- Turns the spline nut of a robot's tool shaft: 3:1 from a 20-tooth pulley, HTD 5M belt, 15 mm wide.
- Datum: the nut's upper end face, on its axis.
- Nut: spigot 52 mm across, six M5 threads on 44 mm, screwed from above.
- A 25 mm shaft slides through the middle.
- Belt: from 8.5 to 23.5 above the datum.
- The nut's fixed housing ends 9 mm below the datum.
- Another pulley, 66 mm across, turns independently from 28 up. Its screw heads, within 48 mm across, hang down to 22.
- Side walls: 50 mm from the axis.
- Load: 21 N m at peak, so 440 N of belt pull, reversing.

Three times 20 gives 60 teeth, 94 mm over the tips, which with the belt just passes between the walls.

The belt runs well above the nut, so the pulley becomes a cup. At its foot a 3 mm deep seat fits the 52 mm spigot and takes the belt's side pull. A 6 mm web above it carries the six screws. Each passes on 21 / 0.022 / 6 = 160 N by friction, little for an M5.

From there the wall rises to 24.5 mm, 3.5 mm short of the pulley above. Only the top 17 mm are toothed. The part below is 88 mm across, less than the 90 mm at the tooth roots, so the cutter runs out freely.

The inside is hollowed to 80 mm. This takes out weight and lets a key reach the screws, and about 5 mm of metal remains under the teeth. The screw heads of the pulley above dip 2.5 mm into the hollow and turn freely there. A 27 mm hole clears the shaft.

I turn it from 6061-T6 and mill the teeth.

The model, in FreeCAD:

```python
"""Roll pulley. Its foot is z = 0, 3 mm below the nut's upper end face."""

import math

import FreeCAD as App
import Part
from FreeCAD import Vector

UP = Vector(0, 0, 1)
CLEAR = {3: 3.4, 4: 4.5, 5: 5.5, 6: 6.6, 8: 9.0, 10: 11.0, 12: 13.5}
LEAD_IN = 0.5


def polar(r, angle):
    return Vector(r * math.cos(math.radians(angle)), r * math.sin(math.radians(angle)), 0)


def circle_of(pcd, count, z):
    return [polar(pcd / 2, 360 * k / count) + UP * z for k in range(count)]


BELT_PITCH = 5
CORD_DEPTH = 0.57
GROOVE_R, GROOVE_DEPTH, GROOVE_FLARE, TOOTH_TIP_R = 1.56, 2.16, 7, 0.48  # the HTD 5M pulley groove, JB/T 7512.2
MODULE = BELT_PITCH / math.pi
ROLL_2_LARGE = 60


def tip_r(teeth):
    return round(teeth * MODULE / 2 - CORD_DEPTH, 2)


PINION_FACE = 17
NUT_SPIGOT = 52
SPLINE_PCD = 44
PULLEY_BORE = 27
ROLL_PULLEY_L, ROLL_PULLEY_SEAT, ROLL_PULLEY_WEB, ROLL_PULLEY_HOLLOW, ROLL_PULLEY_HUB = 27.5, 3, 6, 80, 88
ROLL_PULLEY_HOLES = circle_of(SPLINE_PCD, 6, ROLL_PULLEY_SEAT)  # nut screws


def disc(d, z0, z1):
    return Part.makeCylinder(d / 2, z1 - z0, Vector(0, 0, z0))


def groove_centre(teeth):
    return tip_r(teeth) - GROOVE_DEPTH + GROOVE_R


def groove_side(teeth):
    """One side of the groove on +x: the foot and the head of the flank, the end of the tip's rounding, and its centre."""
    root, along, across = Vector(groove_centre(teeth), 0, 0), polar(1, GROOVE_FLARE), polar(1, 90 + GROOVE_FLARE)
    start = root + across * (GROOVE_R + TOOTH_TIP_R)
    flank = along * (math.sqrt((tip_r(teeth) - TOOTH_TIP_R) ** 2 - start.dot(across) ** 2) - start.dot(along))
    foot, centre = root + across * GROOVE_R, start + flank
    return foot, foot + flank, Vector(centre).normalize() * tip_r(teeth), centre


def toothed(teeth, z):
    """A 5M pulley's section: round roots, flared flanks and rounded tips; a tooth stands on +x."""
    foot, head, tip, centre = groove_side(teeth)
    middle = centre + (head + tip - centre * 2).normalize() * TOOTH_TIP_R
    root = Vector(tip_r(teeth) - GROOVE_DEPTH, 0, 0)
    land = polar(tip_r(teeth), 180 / teeth)
    foot_2, head_2, middle_2, tip_2 = [Vector(p.x, -p.y, 0) for p in (foot, head, middle, tip)]
    next_tip = App.Rotation(UP, 360 / teeth).multVec(tip_2)
    pitch = [
        (tip_2, middle_2, head_2),
        (head_2, foot_2),
        (foot_2, root, foot),
        (foot, head),
        (head, middle, tip),
        (tip, land, next_tip),
    ]
    edges = []
    for k in range(teeth):
        turn = App.Rotation(UP, (k + 0.5) * 360 / teeth)
        for points in pitch:
            points = [turn.multVec(p) + UP * z for p in points]
            curve = Part.Arc(*points) if len(points) == 3 else Part.LineSegment(*points)
            edges.append(curve.toShape())
    return Part.Face(Part.Wire(edges))


pulley = toothed(ROLL_2_LARGE, ROLL_PULLEY_L - PINION_FACE).extrude(UP * PINION_FACE)
pulley = pulley.fuse(disc(ROLL_PULLEY_HUB, 0, ROLL_PULLEY_L - PINION_FACE))
pulley = pulley.cut(disc(NUT_SPIGOT, 0, ROLL_PULLEY_SEAT))  # 52 H7 on the nut's spigot
pulley = pulley.cut(Part.makeCone(NUT_SPIGOT / 2 + LEAD_IN, NUT_SPIGOT / 2, LEAD_IN))
pulley = pulley.cut(disc(ROLL_PULLEY_HOLLOW, ROLL_PULLEY_SEAT + ROLL_PULLEY_WEB, ROLL_PULLEY_L))
pulley = pulley.cut(disc(PULLEY_BORE, 0, ROLL_PULLEY_L))
for foot in ROLL_PULLEY_HOLES:
    pulley = pulley.cut(Part.makeCylinder(CLEAR[5] / 2, ROLL_PULLEY_WEB, foot))

result = pulley.removeSplitter()
Part.show(result)
```
